One shaft carries everything that turns in a robot servo motor of 55 N m peak and 3,000 rpm. Positions are from the flange face, positive toward the rear. Reducer teeth, 23 of module 1.5 at 20 degrees, lie at -50 to -20 mm and take 3.4 kN, reversing. An oil seal for 50 mm runs at 10 to 17 mm. Bearings: 50 mm bore at 19 to 35 mm, 25 mm bore at 143 to 160 mm, the latter held by an M25x1.5 nut with a tongued washer. The rotor core, bore 55.96 mm, sits at 40.3 to 89.65 mm and comes on from the front. A keyed brake hub of 30 mm bore lies at 99.8 to 142.8 mm and takes 32 N m; the nut clamps the rear bearing against its end, over a 0.15 mm shim. A resolver rotor of 20 mm bore starts at 177 mm, and a 17 mm hand socket must grip the rear end, which may reach 215 mm.

Everything threads on from one end or the other, so the seats get smaller both ways from a 60 mm collar. The core is pressed against it from the front on a knurled 56 mm seat, and the brake hub stops on its rear face.

The tooth force bends the shaft most at the 30.5 mm run-out that the hob needs: 3,393 N × 29 mm / 2,785 mm³ = 35 MPa. That is low for quenched and tempered 42CrMo4, which is chosen because its teeth and seal track can be hardened. The seal track is 49.9 mm, so the front bearing passes without marking it.

The blank is turned, milled and hobbed, then ground between centres, with reliefs at the shoulders. The thread's relief lies under the rear bearing, so the washer sits on full thread. A 6 mm groove takes a tolerance ring under the resolver, and the tail ends at 212 mm in a 17 mm hexagon.

The model, in build123d:

```python
"""Shaft."""

import math
from build123d import *

SHEET_T, ACTIVE_SHEETS = 0.35, 141
ACTIVE_L = ACTIVE_SHEETS * SHEET_T
REGISTER_L = 2.8
FRONT_L = 37.5
ACTIVE_Z = FRONT_L + REGISTER_L
ACTIVE_END = ACTIVE_Z + ACTIVE_L
REAR_Z = ACTIVE_END + REGISTER_L
CLIP_Z = 6.5
CLIP_T = 2.5
SEAL_ID = 50
SEAL_TRACK_D = SEAL_ID - 0.1  # h11, so that the bearing passes without marking it
CARRIER_L = 9
FRONT_BEARING = (50, 80, 16)
FLOAT = 1  # the bearing's room for the stack's length, for machining and for heat
CARRIER_Z = CLIP_Z + CLIP_T
FRONT_BEARING_Z = CARRIER_Z + CARRIER_L + FLOAT
SHAFT_FIT = 0.01
BRAKE_SEAT_Z = 48.5
REAR_BEARING = (25, 62, 17)
BRAKE_PILOT_H = 2
RESOLVER_SEAT_Z = 84.6
SHAFT_END, TEETH_L = 50, 30
MODULE, TEETH, PRESSURE_ANGLE, BACKLASH = 1.5, 23, 20, 0.1  # drives the robot's reducer; hardened after hobbing
TIP_D = MODULE * (TEETH + 2)
RUNOUT_D, RUNOUT_L, NOSE_D = 30.5, 14, 39  # room for the hob
FRONT_SHOULDER_D, CORE_SEAT_D, COLLAR_D = 55.5, 56, 60  # the core's seat is knurled
BRAKE_BORE, BRAKE_L, RESOLVER_SHOULDER_D, RESOLVER_BORE, HEX_AF, HEX_L, SHAFT_TAIL = 30, 41, 22, 20, 17, 16, 212
SHIM_T = 0.15
BRAKE_Z = REAR_Z + BRAKE_SEAT_Z - BRAKE_L
BRAKE_HUB_Z = BRAKE_Z - SHIM_T
REAR_BEARING_Z = REAR_Z + BRAKE_SEAT_Z + BRAKE_PILOT_H
NUT_Z = REAR_BEARING_Z + REAR_BEARING[2]
THREAD_END = NUT_Z + 11
RESOLVER_Z = REAR_Z + RESOLVER_SEAT_Z
KEY_W, KEY_H, KEY_L, KEY_DEPTH = 8, 7, 25, 4  # DIN 6885 A
KEY_Z = BRAKE_Z + 20
TAB_SLOT_W = 5
TAB_SLOT_DEPTH = 2.2
BAND_W, BAND_GROOVE_D = 6, 18  # tolerance ring
CENTRE_D, THREAD_RELIEF_D = 6.3, 22.7  # centre holes; the relief lies under the bearing, so that the lock washer sits on the full thread
RELIEF_W, RELIEF_DEPTH = 2, 0.3  # grinding reliefs at the shoulders
RESOLVER_T = 7


def tan(degrees):
    return math.tan(math.radians(degrees))


def polar(radius, degrees):
    return radius * math.cos(math.radians(degrees)), radius * math.sin(math.radians(degrees))


def profile(corners, plane=Plane.XZ):
    """A closed outline through corners (u, v) or (u, v, radius); on Plane.XZ it is a half section (r, z)."""
    if sum(a[0] * b[1] - a[1] * b[0] for a, b in zip(corners, [*corners[1:], corners[0]])) < 0:
        corners = corners[::-1]
    with BuildSketch() as sketch:
        Polygon(*[corner[:2] for corner in corners], align=None)
        for radius in sorted({corner[2] for corner in corners if len(corner) > 2}):
            spots = [Vector(corner[:2]) for corner in corners if corner[2:] == (radius,)]
            fillet([v for v in sketch.vertices() if any((Vector(v) - spot).length < 1e-4 for spot in spots)], radius)
    return plane * sketch.sketch


def band(inner_r, outer_r, z0, z1):
    """Half section of a plain ring."""
    return profile([(inner_r, z0), (outer_r, z0), (outer_r, z1), (inner_r, z1)])


SHAFT_STEPS = {
    "teeth": (TIP_D, TEETH_L - SHAFT_END, 1),
    "run-out": (RUNOUT_D, TEETH_L + RUNOUT_L - SHAFT_END, 0),
    "nose": (NOSE_D, CARRIER_Z, 0.75),
    "seal track": (SEAL_TRACK_D, FRONT_BEARING_Z - 1, 1),
    "front bearing": (FRONT_BEARING[0] + SHAFT_FIT, FRONT_BEARING_Z + FRONT_BEARING[2] - RELIEF_W, 0),
    "front relief": (FRONT_BEARING[0] - RELIEF_DEPTH * 2, FRONT_BEARING_Z + FRONT_BEARING[2], 0),
    "front shoulder": (FRONT_SHOULDER_D, ACTIVE_Z - 1, 0.3),
    "core": (CORE_SEAT_D, ACTIVE_END, 0.25),
    "collar": (COLLAR_D, BRAKE_HUB_Z, 0.5),
    "brake relief": (BRAKE_BORE - RELIEF_DEPTH * 2, BRAKE_HUB_Z + RELIEF_W, 0),
    "brake": (BRAKE_BORE + SHAFT_FIT, REAR_BEARING_Z - 0.5, 0),
    "rear bearing": (REAR_BEARING[0] + SHAFT_FIT, NUT_Z - 3.5, 0),
    "thread relief": (THREAD_RELIEF_D, NUT_Z - 1, 0),
    "thread": (REAR_BEARING[0], THREAD_END, 1),
    "resolver shoulder": (RESOLVER_SHOULDER_D, RESOLVER_Z, 0),
    "resolver": (RESOLVER_BORE - 0.04, SHAFT_TAIL, 0.5)}


def shaft_profile(stock=None):
    """Half section (r, z) from the toothed end to the tail. stock: what the named steps keep for grinding."""
    points, start, steps = [], -SHAFT_END, list(SHAFT_STEPS.values())
    for k, (name, (d, end, edge)) in enumerate(SHAFT_STEPS.items()):
        r, more = d / 2, (stock or {}).get(name, 0)
        rises, falls = k == 0 or steps[k - 1][0] < d, k == len(steps) - 1 or steps[k + 1][0] < d
        points += [(r - edge, start), (r + more, start + edge + more)] if rises and edge else [(r + more, start)]
        points += [(r + more, end - edge - more), (r - edge, end)] if falls and edge else [(r + more, end)]
        start = end
    return points


def tooth_gap():
    """One gap between two involute teeth, along X."""
    pitch_r, angle = MODULE * TEETH / 2, math.radians(PRESSURE_ANGLE)
    base_r, root_r = pitch_r * math.cos(angle), pitch_r - 1.25 * MODULE
    flank = []
    for k in range(6):
        r = base_r + (TIP_D / 2 + 0.3 - base_r) * k / 5
        roll = math.acos(base_r / r)
        flank.append(polar(r, math.degrees((math.pi * MODULE / 2 + BACKLASH) / (2 * pitch_r) + math.tan(roll) - roll - math.tan(angle) + angle)))
    root = (flank[0][0] * root_r / base_r, flank[0][1] * root_r / base_r)
    with BuildSketch(Plane.XY.offset(-SHAFT_END)) as gap:
        with BuildLine():
            Polyline((root_r, 0), root, flank[0])
            Spline(*flank)
            Polyline(flank[-1], (TIP_D / 2 + 1, flank[-1][1]), (TIP_D / 2 + 1, 0))
            mirror(about=Plane.XZ)
        make_face()
    return gap.sketch


BAND_Z = RESOLVER_Z + (RESOLVER_T - BAND_W) / 2
CENTRE_DEPTH = CENTRE_D / 2 / tan(30)

with BuildPart() as shaft:
    revolve(profile([(0, CENTRE_DEPTH - SHAFT_END), (CENTRE_D / 2, -SHAFT_END), *shaft_profile(), (CENTRE_D / 2, SHAFT_TAIL),
                     (0, SHAFT_TAIL - CENTRE_DEPTH)]), Axis.Z)
    revolve(band(BAND_GROOVE_D / 2, RESOLVER_BORE, BAND_Z, BAND_Z + BAND_W), Axis.Z, mode=Mode.SUBTRACT)
    gap = tooth_gap()
    extrude([gap.face().rotate(Axis.Z, 360 / TEETH * k) for k in range(TEETH)], TEETH_L, dir=(0, 0, 1), mode=Mode.SUBTRACT)
    # Keyway for the brake hub, and the slot for the lock washer's tongue
    with BuildSketch(Plane.XZ.offset(KEY_DEPTH - BRAKE_BORE / 2)):
        with Locations((0, KEY_Z)):
            SlotOverall(KEY_L, KEY_W, rotation=90)
    with BuildSketch(Plane.XZ.offset(TAB_SLOT_DEPTH - REAR_BEARING[0] / 2)):
        with Locations((0, (NUT_Z + RESOLVER_Z) / 2)):
            SlotCenterToCenter(RESOLVER_Z - NUT_Z, TAB_SLOT_W, rotation=90)
    extrude(amount=-KEY_H, mode=Mode.SUBTRACT)
    # Hexagon for winding the axis by hand
    with BuildSketch(Plane.XY.offset(SHAFT_TAIL - HEX_L)):
        Circle(RESOLVER_BORE)
        RegularPolygon(HEX_AF / 2, 6, major_radius=False, mode=Mode.SUBTRACT)
    extrude(amount=HEX_L, mode=Mode.SUBTRACT)

result = shaft.part
```
